- What it is: the outward-facing half of a lamp cone that ends a toy robot's left arm. It holds an LED and a smoked dome.
- Datum: centre of the forearm's end face; the arm's axis runs down from it. The two halves meet on the fore-and-aft plane through that axis.
- Forearm: closes in two halves round the cone's top. End wall 1.6 mm, opening 14.6 mm fore and aft by 12.2 mm across. The cone must not turn or pull out.
- LED: 5 mm body, 5.8 mm flange, shining down the axis; leads go up the arm.
- Dome: 33 mm across, with a flange 36.4 mm by 1.5 mm. It sits 22.5 mm below the datum, tilted 7° to face slightly back.
- Other half: two 2.2 mm pins, 10 mm below the datum and 11.6 mm ahead of and behind the axis.
- Load: about 2 N at the mouth when a child bends the elbow.
- Yearly need: 100,000.

The dome and the forearm both have to be gripped, and neither needs a screw if the cone closes round one and inside the other. So the half carries two captures.

At the top, a rectangular neck fills the forearm's opening, which stops it turning. A flange that stands out 1.6 mm sits behind the end wall and stops it pulling out. The neck's closed top has a 5.1 mm hole in which the LED stands on its flange.

At the mouth, a ledge with a groove 37.4 mm across traps the dome's flange with 0.5 mm of room all round. Ledge and rim are tilted 7° with the dome.

The wall is 1.6 mm and flares to a rim about 43 mm across. Two sockets take the other half's pins, and the seam is glued.

ABS suits the glue and the 2 N load. All grooves are half-rounds open to the seam, so a plain two-plate mould releases them.

The model, in FreeCAD:

```python
"""Cone outer."""

import FreeCAD as App
import Part
from FreeCAD import Vector

WALL = 1.6
DRAFT = 0.035
RIB_DRAFT = 0.011
SINK = 0.5  # a room reaches this far past its parting
TALL = 70
RIB = 1.1
DOWEL, DOWEL_BOSS = 2.2, 4.4  # pins and sockets that keep the rims of two halves in line

ORIGIN = Vector(0, 0, 0)
X_AXIS, Z_AXIS = Vector(1, 0, 0), Vector(0, 0, 1)


def plateau(x0, x1, y0, y1, z0, z1, slope=DRAFT):
    """A drafted pad on an outline, from z0 to z1; it narrows toward z1 by slope."""
    d = slope * (z1 - z0)
    wedge = Part.makeWedge(x0, z0, -y1, -y1 + d, x0 + d, x1, z1, -y0, -y0 - d, x1 - d)
    return wedge.rotated(ORIGIN, X_AXIS, 90)


def turned(profile):
    """A body of revolution about z from (radius, height) points."""
    points = [Vector(0.6 * r, 0.8 * r, z) for r, z in profile]
    face = Part.Face(Part.makePolygon(points + points[:1]))
    return face.revolve(ORIGIN, Z_AXIS, 360)


def lathed(profile):
    """A body of revolution that lies in the parting, along y."""
    return turned(profile).rotated(ORIGIN, X_AXIS, -90)


def beyond(level=0.0):
    """All that lies on the other side of a half's parting."""
    return Part.makeBox(1000, 1000, 150, Vector(-500, -500, level - 150))


def column(x, y, d, tip):
    """A post that hangs from the wall and is d thick at its tip."""
    return Part.makeCone(d / 2, d / 2 + RIB_DRAFT * TALL, TALL, Vector(x, y, tip))


def pilot(place, deep, d, slope=0.0095):
    """A cored hole with a lead-in."""
    profile = [(0, -0.05), (d / 2 + 0.35, -0.05), (d / 2, 0.3), (d / 2 - slope * deep, deep), (0, deep)]
    return turned(profile).translated(place)


def roof(body, x, y):
    """The height of a body over a point."""
    line = Part.makeLine(Vector(x, y, 0), Vector(x, y, 100))
    return max(v.Z for v in line.common(body).Vertexes)


def rib(start, end, edge, thick=RIB, tall=TALL):
    """A rib along x that hangs from the wall down to its free edge."""
    return plateau(start - thick / 2, end + thick / 2, -thick / 2, thick / 2, edge, edge + tall, slope=-0.0095)


def dowels(places):
    """The sockets of one half, each tied to the wall. places: (x, y, the way to the wall)."""
    solids = []
    for x, y, toward in places:
        solids.append(column(x, y, DOWEL_BOSS, 0.3))
        tie = rib(DOWEL_BOSS / 2 - 0.3, 12, 0.6, tall=36)
        solids.append(tie.rotated(ORIGIN, Z_AXIS, toward).translated(Vector(x, y, 0)))
    return solids


def dowel_holes(room, places):
    return [pilot(Vector(x, y, 0.3), min(roof(room, x, y) - 0.3 - 0.5, 25), DOWEL + 0.16) for x, y, _ in places]


def rooted(room, features):
    """Bosses and ribs, ended in the middle of the wall: room is the body set in by half a wall."""
    return features[0].multiFuse(features[1:]).common(room)


WRIST_NECK = (7, 6)


def wrist_neck(depth=0.0):
    """The square neck and flange that the forearm traps, from the wrist."""
    (wide, high), low = WRIST_NECK, -2
    if depth:
        return [plateau(depth - wide, wide - depth, -5, 3.6 - depth, low, high - depth)]
    return [
        plateau(-wide - 0.2, wide + 0.2, -3, 3.5, low, high),
        plateau(-wide - 1.8, wide + 1.8, 1.95, 3.7, low, high + 1.6, slope=RIB_DRAFT),
    ]


CONE_LEAN = 7
CONE_MOUTH = -22.5
DOME_D = 33
DOME_FLANGE = 36.4
CONE_DOWELS = [(-11.6, -10, 180), (11.6, -10, 0)]


def cone_mouth(shape):
    return shape.rotated(ORIGIN, Z_AXIS, CONE_LEAN).translated(Vector(0, CONE_MOUTH, 0))


def cone_body(depth=0.0):
    flare = lathed([(0, -0.15 - depth), (14.9 - depth, -0.7 - depth), (20 - depth, -18.4), (0, -18.4)])
    rim = [
        (0, 9),
        (18.6 - depth, 8.6 - depth),
        (21.4 - depth, 3 - depth / 2),
        (21.7 - depth, 0),
        (20.8 - depth, -0.4 + depth),
        (20.4 - depth, -3.4 + depth * 1.2),
        (0, -4.2 + depth * 1.25),
    ]
    body = flare.multiFuse([cone_mouth(lathed(rim))] + wrist_neck(depth))
    return body.cut(beyond(-SINK if depth else 0.0)).removeSplitter()


def cone_windows():
    seat = [
        (0, 1.9),
        (DOME_D / 2 + 0.3, 1.8),
        (DOME_D / 2 + 0.3, 0.2),
        (DOME_FLANGE / 2 + 0.5, 0.1),
        (DOME_FLANGE / 2 + 0.5, -1.6),
        (DOME_D / 2 + 0.15, -1.7),
        (DOME_D / 2 + 0.15, -6),
        (0, -6),
    ]
    rod = [(0, 0), (5.1 / 2, 0), (5.1 / 2, 5), (0, 5)]
    return [cone_mouth(lathed(seat)), lathed(rod)]


ledge = cone_mouth(lathed([(DOME_D / 2, 1.3), (20.3, 1.6), (20.3, -2.5), (DOME_D / 2, -2.5)])).cut(beyond())
room = cone_body(WALL)

half = cone_body().cut(room)
half = half.multiFuse([ledge] + rooted(cone_body(WALL / 2), dowels(CONE_DOWELS)).Solids).removeSplitter()
for tool in cone_windows() + dowel_holes(room, CONE_DOWELS):
    half = half.cut(tool)

result = half.removeSplitter()
Part.show(result)
```
